The upper shell of a toy animal's trunk closes the works and carries a translucent lens with a lamp board under it; children lift the toy by it indoors. With X forward from the front axle, Y from the middle plane and Z up from the floor, it meets the lower shell (81 mm wide) at Z 30, rising to 43.5 at X 5, and stands in four 4.6 mm sockets with floors at Z 26.5, at X -19.8, Y ±29.5 and X -94.5, Y ±21, where 2.2 mm screws come from below through 2 mm. The lens has a wavy lower edge between Z 62.5 and 78 and two screw bosses ending at Z 75.5, at X -72 and -36; the lamp board's top lies at Z 68. Tail, two leg tabs a side, a switch knob and two 32 mm neck drums pass through near the seam. In front the shell ends under the head, at X 6 on top. We need 200,000 a year.

At 200,000 a year this is an injection moulding, in ABS for toughness and a good white surface. The wall is 1.8 mm and the flanks lean 2°, so the shell draws straight up.

- **Openings.** The notches for tail, leg tabs and knob run out to the rim. The core forms them without slides, and their flanks lean 3° where steel closes on steel.
- **Posts.** Four posts end at 4.4 mm diameter, 0.1 mm a side clear of their sockets, so they also locate the shell. Their 1.8 mm pilots run 16 mm up. A 9.5 mm screw loses 2 mm in the lower shell and reaches 7.5 mm into the post. Carried solid up to the 1.8 mm skin, a post would be about 5 mm thick there and leave a sink mark in its white outside. So each post ends at Z 45 and hangs from two parallel ribs across the trunk, about 1.1 mm thick at the skin and run out to the flank to keep the post stiff. They reach down to Z 40, to grip the post's sides. Steel above the post's end cannot draw straight down past it, so at each post a lifter forms that space, between the ribs, and moves at least 5 mm toward the middle plane as the shell is ejected. The ribs' inner faces open 0.6° that way, to let it go.
- **Lens bridges.** The lens leaves the top open, so two ribs, about 1.6 mm thick, span the shell at X -72 and -36. Each carries a 6 mm post from Z 68 to 75.5, which spaces lamp board and lens. One long screw from below clamps all three.

The part in CadQuery (millimetres):

```python
"""Back. The upper shell of the trunk, with two bridges that carry the lens."""

import math
import cadquery as cq

wall = 1.8
skin_draft = 2
draft, least_draft, shut_draft = 0.75, 0.6, 3  # the last at windows, where the mould's halves slide onto each other
body_rows = (
    (-111, 2, 28, 33, 30, 2.2, 2.2), (-110, 9, 22, 42, 30, 2.4, 2.2), (-106, 19, 15, 55, 30, 2.8, 2.3), (-98, 28, 10, 67, 30, 3.5, 2.4),
    (-86, 34.5, 7.5, 76.5, 30, 4.3, 2.6), (-70, 39, 6.5, 82.5, 30, 4.8, 2.7), (-52, 40.5, 6.5, 84, 30, 5, 2.7), (-32, 39.3, 6.5, 80.5, 30, 5, 2.7),
    (-16, 36.5, 6, 75, 32, 6, 2.6), (-5, 34, 5.5, 71, 39, 7, 2.6), (4, 32.3, 6.5, 68, 43.5, 7, 2.7), (10, 31.5, 12, 66, 44, 6, 2.8), (17, 31.3, 20.5, 64, 44, 4.6, 2.8),
    (26, 31.8, 23, 62, 44, 3.6, 2.8), (36, 32.8, 18.5, 60, 44, 3, 2.6), (47, 33.3, 13.5, 58, 44, 2.7, 2.5), (60, 32.2, 11, 56, 44, 2.6, 2.4),
    (74, 28.8, 13, 54, 44, 2.6, 2.4), (86, 23.5, 18.5, 52, 44, 2.6, 2.4), (95, 16, 26, 50, 44, 2.5, 2.3), (100, 8, 35, 48, 44, 2.3, 2.2), (101.5, 2, 42, 46, 44, 2.2, 2.2))
seam_z, jaw_z = 30, 43.5
seam_rise = ((-22, seam_z), (-13, 33), (-5, 39), (5, jaw_z))
lens_edge = ((-104, 64), (-96, 64.5), (-89, 63.5), (-83, 64.5), (-78, 70), (-73, 74), (-67, 71.5), (-61, 65), (-53, 62.5), (-45, 66.5), (-39, 71.5),
             (-34, 72), (-29, 67.5), (-22, 63.5), (-16, 65.5), (-12, 70.5), (-9, 78))
neck = (17, 44)
pivot_x = -98  # the tail swings about an upright here
screw_hole = 2.5
pilot_d = 1.8
boss_d = 4.4
play = 0.2
cover_y = 25.1
drum_d = 32
tail_slot = (13.6, 28.2, 47.6)  # half width, bottom, top
body_screws, body_seat_z = ((-19.8, 29.5), (-94.5, 21)), 24.5
front_tab_x = -28.5
rear_tab_x = -74
tab_y = 31.5
tab_z = 30.2
tab_width = 12
tab_thick = 2.1
switch_x = -48
switch_z = 31.7
switch_y = -34.3
switch_travel = 4
knob = (4.6, 3)
lamp_pitch = 36
back_lamp = (-54, 68)
lens_seat_z = 75.5
lens_screws = (back_lamp[0] - lamp_pitch / 2, back_lamp[0] + lamp_pitch / 2)


def through(rows, count):
    """Rows at even steps on smooth curves through the given ones."""
    steps = [math.hypot(b[0] - a[0], max(abs(v - u) for u, v in zip(a[1:4], b[1:4]))) for a, b in zip(rows, rows[1:])]
    rates = [[(v - u) / h for u, v in zip(a, b)] for a, b, h in zip(rows, rows[1:], steps)]
    slopes = [rates[0], *([(p * g + q * h) / (g + h) if p * q else 0 for p, q in zip(a, b)] for a, b, h, g in zip(rates, rates[1:], steps, steps[1:])), rates[-1]]
    out = []
    for i in range(count):
        s, k = i * sum(steps) / (count - 1), 0
        while k < len(steps) - 1 and s > steps[k]:
            s, k = s - steps[k], k + 1
        t, h = s / steps[k], steps[k]
        out.append([(1 + 2 * t) * (1 - t) ** 2 * a + t * (1 - t) ** 2 * h * p + t * t * (3 - 2 * t) * b + t * t * (t - 1) * h * q
                    for a, b, p, q in zip(rows[k], rows[k + 1], slopes[k], slopes[k + 1])])
    return out


def value_at(curve, x):
    """The value at x of a list of (x, value)."""
    k = min(max(sum(p[0] <= x for p in curve), 1), len(curve) - 1)
    (x0, v0), (x1, v1) = curve[k - 1], curve[k]
    return v0 + (v1 - v0) * (x - x0) / (x1 - x0)


def stations(rows, inset, count):
    """Even rows (x, half width, bottom, top, widest line, fullness below, fullness above) of the body that lies inset inside the skin."""
    fine, out = through(rows, 8 * count), through(rows, count)
    if not inset:
        return out
    x0, x1 = rows[0][0], rows[-1][0]
    places = [x0 + inset + (r[0] - x0) * (x1 - x0 - 2 * inset) / (x1 - x0) for r in out]
    for column, inward in ((1, -1), (2, 1), (3, -1)):
        curve = []
        for a, r, b in zip(fine[:1] + fine, fine, fine[1:] + fine[-1:]):
            lean = math.atan2(b[column] - a[column], b[0] - a[0])
            point = (r[0] - inward * inset * math.sin(lean), r[column] + inward * inset * math.cos(lean))
            if not curve or point[0] > curve[-1][0] + 1e-4:
                curve.append(point)
        for r, x in zip(out, places):
            r[column] = value_at(curve, x)
    for r, x in zip(out, places):
        r[0], r[4] = x, value_at([(f[0], f[4]) for f in fine], x)
        r[1], r[2], r[3] = max(r[1], 0.5), min(r[2], r[4] - 0.5), max(r[3], r[4] + 0.5)
    return out


def arch(x, half, mid, crown, power, past, lean):
    """Half a section at x, from one end of the widest line over the crown to the other; its flanks lean in, for draft."""
    turns = [k * math.pi / 400 for k in range(401)]
    base = mid - past
    lean = min(lean * (crown - base), 0.3 * half)
    rise = [abs(math.sin(t)) ** (2 / power) if 0 < k < 400 else 0 for k, t in enumerate(turns)]
    fine = [cq.Vector(x, (half - lean * r) * math.copysign(abs(math.cos(t)) ** (2 / power), math.cos(t)), base + (crown - base) * r) for t, r in zip(turns, rise)]
    run = [0]
    for a, b in zip(fine, fine[1:]):
        run.append(run[-1] + (b - a).Length)
    points = [fine[0]]
    for k in range(1, 14):
        s = run[-1] * k / 14
        i = sum(r <= s for r in run) - 1
        points.append(fine[i] + (fine[i + 1] - fine[i]) * ((s - run[i]) / (run[i + 1] - run[i])))
    points.append(fine[-1])
    ways = [cq.Vector(0, -lean, way * (crown - base)).normalized() * (run[-1] / 14) for way in (1, -1)]
    return cq.Wire.assembleEdges([
        cq.Edge.makeSpline(points, tangents=ways, parameters=list(range(15)), scale=False),
        cq.Edge.makeLine(points[-1], points[0]),
    ])


def body(inset=0.0):
    """The back, or the room inside it."""
    lean = math.tan(math.radians(skin_draft))
    sections = [arch(r[0], r[1], r[4], r[3], r[6], 2 + inset / 2, lean) for r in stations(body_rows, inset, 44)]
    return cq.Workplane(obj=cq.Solid.makeLoft(sections))


def post(x, y, z0, z1, d, taper=draft):
    """An upright boss or hole, d across at z1."""
    length = abs(z1 - z0)
    way = cq.Vector(0, 0, math.copysign(1, z1 - z0))
    return cq.Workplane(obj=cq.Solid.makeCone(d / 2 + length * math.tan(math.radians(taper)), d / 2, length, cq.Vector(x, y, z0), way))


def pillar(points, z0, z1, taper=draft):
    """An upright rib on an outline (x, y), from its root at z0."""
    return cq.Workplane("XY", origin=(0, 0, z0)).polyline(points).close().extrude(z1 - z0, taper=taper)


def span(a0, a1, b0, b1):
    """The corners of a rectangle."""
    return [(a0, b0), (a1, b0), (a1, b1), (a0, b1)]


def both(feature):
    """The feature and its mirror image on the other side."""
    return feature.mirror("XZ", union=True)


def above_seam():
    """All that lies above the belly's rim."""
    return (
        cq.Workplane("XZ", origin=(0, 60, 0))
        .moveTo(-140, seam_z)
        .lineTo(*seam_rise[0])
        .spline(seam_rise[1:], includeCurrent=True)
        .lineTo(130, jaw_z)
        .lineTo(130, 150)
        .lineTo(-140, 150)
        .close()
        .extrude(120)
    )


def above_lens_edge():
    return (
        cq.Workplane("XZ", origin=(0, 60, 0))
        .moveTo(-125, lens_edge[0][1])
        .lineTo(*lens_edge[0])
        .spline(lens_edge[1:], includeCurrent=True)
        .lineTo(lens_edge[-1][0], 110)
        .lineTo(-125, 110)
        .close()
        .extrude(120)
    )


def drum_notches():
    y0 = cover_y - 0.4
    return both(cq.Workplane("XZ", origin=(neck[0], y0, neck[1])).circle((drum_d + 0.6) / 2).extrude(y0 - 56))


def tail_notch():
    half, bottom, top = tail_slot
    return pillar(span(-120, pivot_x - 3.6, -half, half), bottom, top, shut_draft)


def tab_notch(x):
    return both(pillar(span(x - tab_width / 2 - 0.5, x + tab_width / 2 + 0.5, tab_y + 2.8, 45), seam_z - 2, tab_z + tab_thick + play, shut_draft))


def switch_slot():
    reach = (knob[0] + switch_travel) / 2 + 0.3
    return pillar(span(switch_x - reach, switch_x + reach, -45, switch_y), seam_z - 2, switch_z + knob[1] / 2 + play, shut_draft)


def neck_opening():
    """The back ends here, under the head."""
    return (
        cq.Workplane("XZ", origin=(0, 60, 0))
        .polyline([(14, 35), (10, 56), (4.5, 72), (4.5, 90), (120, 90), (120, 35)])
        .close()
        .extrude(120)
    )


bedded = body(wall / 2)
back = body().cut(body(wall))
for x in lens_screws:
    back = back.union(pillar(span(x - 1, x + 1, -40, 40), 85, back_lamp[1] + 0.3).intersect(bedded))
back = back.intersect(above_seam())

for x, y in body_screws:
    # The post hangs from two ribs; a lifter forms the space between them above its end, and leaves toward the middle plane
    hanger = post(x, y, 45, body_seat_z + 2, boss_d, least_draft)
    for side in (-1, 1):
        outline = [(x + side * out, y + aside) for out, aside in ((1.45, -2.2), (2.75, -2.2), (2.75, 12), (1.3, 12))]
        hanger = hanger.union(pillar(outline, 70, 40, least_draft).intersect(bedded))
    back = back.union(both(hanger))

back = back.cut(above_lens_edge()).cut(neck_opening()).cut(drum_notches())
back = back.cut(tail_notch()).cut(switch_slot())
for x in (front_tab_x, rear_tab_x):
    back = back.cut(tab_notch(x))

for x in lens_screws:
    back = back.union(post(x, 0, lens_seat_z, back_lamp[1], 6, least_draft))
for x in lens_screws:
    back = back.cut(post(x, 0, 80, back_lamp[1] - 1, screw_hole - 0.1, least_draft))
for x, y in body_screws:
    # A deep hole, pilot_d across at its mouth; its core pin tapers
    back = back.cut(both(post(x, y, body_seat_z + 18, body_seat_z + 1, pilot_d, -least_draft)))

result = back
```
